This is the metal root of a hand lever that locks an instrument's lid through a toggle. Positions are y forward and z up from the lever's pivot, with the lever closed, in mm.

- Pivot: 5 mm dowel, fixed in a post whose cheeks are 34.2 apart. A friction washer, 0.75 thick, goes on each side and should be squeezed to 0.6.
- Toggle link: forked, arms 34.2 apart, on a 5 mm dowel at y 14, z 6 that is fixed in the link.
- The link's far end is round, radius 4.6, about y 31.5, z 16. The knuckle must come to rest on it; this is the lever's closed stop.
- A plastic handle sits on top, held by two 2.9 mm tapping screws from below at x ±10, y 43, and bears on the knuckle as far forward as y 54.5.
- Loads: 550 N along the link; 25 N by hand at y 144.5.
- Swing: 195°. Volume: 1,500 a year.

Two bores and a flat seat for the handle, all in one side view, make this an extruded 6061-T6 profile, sawn, milled and anodised black.

It is 33 mm wide. In the 34.2 mm gap that leaves 0.6 mm a side, which gives the washers their squeeze. Both bores are 5.03 mm, because the dowels are held in the post and in the link and must turn freely here. The eyes round them have a radius of 4.6 mm.

From the knee a flat tongue, 4 mm thick, runs forward to y 56.5 under the handle. Its underside lies at z 20.6, exactly on top of the link's round end (16 + 4.6), so the tongue itself is the closed stop.

The hand's 25 N bends the tongue at its root, y 21: 25 x 123.5/(33 x 4²/6) = 35 MPa, low for this alloy. Two 3.2 mm holes pass the handle's screws, and a 2 mm fillet eases the inner corner at the root.

The part in build123d (millimetres):

```python
"""Lever knuckle, with the lever closed. x across, y forward, z up.

The origin is the instrument's, not the lever's pivot: the pivot stands at y 5.5, z 158.5.
"""

from build123d import *

LEVER_PIN = (5.5, 158.5)
KNEE_PIN = (19.5, 164.5)
LINK_PIN = (37, 174.5)
PIN_FREE = 5.03
EYE_R = 4.6
KNUCKLE_X = 16.5
TONGUE_Z, TONGUE_T, COVER_SCREWS = LINK_PIN[1] + EYE_R, 4, [(-10, 48.5), (10, 48.5)]
CUT = Mode.SUBTRACT


def raised(face, z0, z1, taper=0):
    """The face drawn from z0 to z1; it narrows on the way by the taper."""
    with BuildPart() as body:
        extrude(Pos(0, 0, z0) * face, abs(z1 - z0), dir=(0, 0, z1 - z0))
    sides = lambda solid: [f for f in solid.faces() if f.bounding_box().size.Z > 0.01]
    neutral = Plane((0, 0, z0), z_dir=(0, 0, z1 - z0))
    return Part([s.draft(sides(s), neutral, taper) for s in body.solids()]) if taper else body.part


def posts(places, d, z0, z1, taper=0):
    with BuildSketch() as face:
        with Locations(*places):
            Circle(d / 2)
    return raised(face.sketch, z0, z1, taper)


def across(profile, half_x=120, x=0):
    """A side profile (points or a face, in y and z) drawn across the product."""
    with BuildPart() as body:
        with BuildSketch(Plane.YZ.offset(x)):
            outline(profile) if isinstance(profile, list) else add(profile)
        extrude(amount=half_x, both=True)
    return body.part


def outline(points, mode=Mode.ADD):
    turn = sum(a[0] * b[1] - a[1] * b[0] for a, b in zip(points, points[1:] + points[:1]))
    return Polygon(*(points if turn > 0 else points[::-1]), align=None, mode=mode)


def near(shapes, *points):
    """Of these corners or edges, the nearest to each point."""
    return [min(shapes, key=lambda s: s.distance_to(p)) for p in points]


def knuckle_section():
    top = TONGUE_Z + TONGUE_T
    with BuildSketch() as face:
        outline([(1.6, 160.8), (7, 154.3), (21.4, 160.4), (24, 165), (26.5, TONGUE_Z), (62, TONGUE_Z), (62, top), (21.5, top), (16, 171), (8.5, 169)])
        with Locations(LEVER_PIN, KNEE_PIN):
            Circle(EYE_R)
        fillet(near(face.vertices(), (26.5, TONGUE_Z), (16, 171)), 2)
    return face.sketch


with BuildPart() as knuckle:
    add(across(knuckle_section(), KNUCKLE_X))
    with Locations(*[Plane.YZ * Pos(*place) for place in (LEVER_PIN, KNEE_PIN)]):
        Hole(PIN_FREE / 2)
    add(posts(COVER_SCREWS, 3.2, TONGUE_Z, TONGUE_Z + TONGUE_T), mode=CUT)

result = knuckle.part
```
